The fixed half of a split clamp that holds a welding torch on a robot. After a change of torch, the new one must sit at the same height and angle.

- Datum: the torch's axis, at the middle of its barrel.
- Barrel: 34 mm across and 43 mm long between two collars, with a 4 mm locating hole, 4.5 mm deep, facing this part.
- Behind: a flat arm, 30 mm wide and 18 mm thick, its face 28 mm from the axis. It has 6.6 mm holes 7.5 mm to each side, 12 mm from the middle toward the nozzle and 10 mm away from it, and two 4 mm dowel holes on the centre line, 16.5 mm either way.
- In front: the loose half, with 5.5 mm holes 21.5 mm to each side and 10.5 mm above and below the middle.
- Load: 50 N at the nozzle's tip, 267 mm along the axis and 68 mm aside.
- 500 a year.

Repeatable seating decides the shape. A 4 mm dowel, pressed into the middle of the bed, stands 4 mm into the torch and sets both height and turn. A side force gives 50 × 0.068 = 3.4 N·m about the axis. Even with no grip from the clamp, the dowel sees 200 N, or 16 MPa.

The saddle is a half octagon milled from 6061, 42 mm long to fit between the collars. The bed is a 34 mm bore, and the parting face stops 0.5 mm short of the axis, so the halves grip before they touch.

At the back, four M6 threads and two dowel holes match the arm. Along the torch, 50 × 0.267 = 13 N·m over the 22 mm between screw rows puts about 300 N on each screw. Behind the bore 11 mm of metal remains, which holds the locating dowel over 8 mm. Four M5 threads in front take the clamping screws.

The model, in CadQuery:

```python
"""Torch saddle."""

import cadquery as cq

DOWEL = (4, 12)
INDEX_OUT = 4
BRACKET_W = 30
CLAMP_L = 42
CLAMP_W = 54
CLAMP_BORE = 34
CLAMP_BACK = 28
CLAMP_SLIT = 1
SADDLE_SCREWS = [(x, z) for x in (7.5, -7.5) for z in (-10, 12)]
PITCH = {2: 0.4, 2.5: 0.45, 3: 0.5, 4: 0.7, 5: 0.8, 6: 1, 8: 1.25}


def clamp_half(way, high, flank):
    """Half the torch clamp: an octagon's half round the bore."""
    corners = [(CLAMP_W / 2, CLAMP_SLIT / 2), (CLAMP_W / 2, flank), (BRACKET_W / 2, high)]
    points = [(way * x, way * y) for x, y in corners + [(-x, y) for x, y in corners[::-1]]]
    bore = cq.Workplane("XY").circle(CLAMP_BORE / 2).extrude(CLAMP_L, both=True)
    return cq.Workplane("XY").polyline(points).close().extrude(CLAMP_L / 2, both=True).cut(bore)


# ZX faces the slit, XZ faces the back
slit = cq.Workplane("ZX", origin=(0, -CLAMP_SLIT / 2, 0))
back = cq.Workplane("XZ", origin=(0, -CLAMP_BACK, 0))
bed = cq.Workplane("ZX", origin=(0, -CLAMP_BORE / 2 + 0.2, 0))

saddle = clamp_half(-1, CLAMP_BACK, 16)

# pinch screws: thread, then the tap drill below it
saddle = (
    saddle.copyWorkplane(slit)
    .rarray(CLAMP_L / 2, CLAMP_W - 11, 2, 2)
    .hole(5, 9)
    .copyWorkplane(slit)
    .rarray(CLAMP_L / 2, CLAMP_W - 11, 2, 2)
    .hole(5 - PITCH[5], 9 + 2 * PITCH[5])
)

# saddle screws, and holes for half a dowel
saddle = (
    saddle.copyWorkplane(back)
    .pushPoints(SADDLE_SCREWS)
    .hole(6, 15)
    .copyWorkplane(back)
    .pushPoints([(0, CLAMP_L / 2 - 4.5), (0, 4.5 - CLAMP_L / 2)])
    .hole(DOWEL[0], DOWEL[1] / 2 + 0.5)
)

# A pin in the saddle's bed enters the torch, and sets both its turn and its height.
saddle = (
    saddle.copyWorkplane(bed)
    .pushPoints([(0, 0)])
    .hole(DOWEL[0], DOWEL[1] - INDEX_OUT + 0.2)
)

result = saddle
```
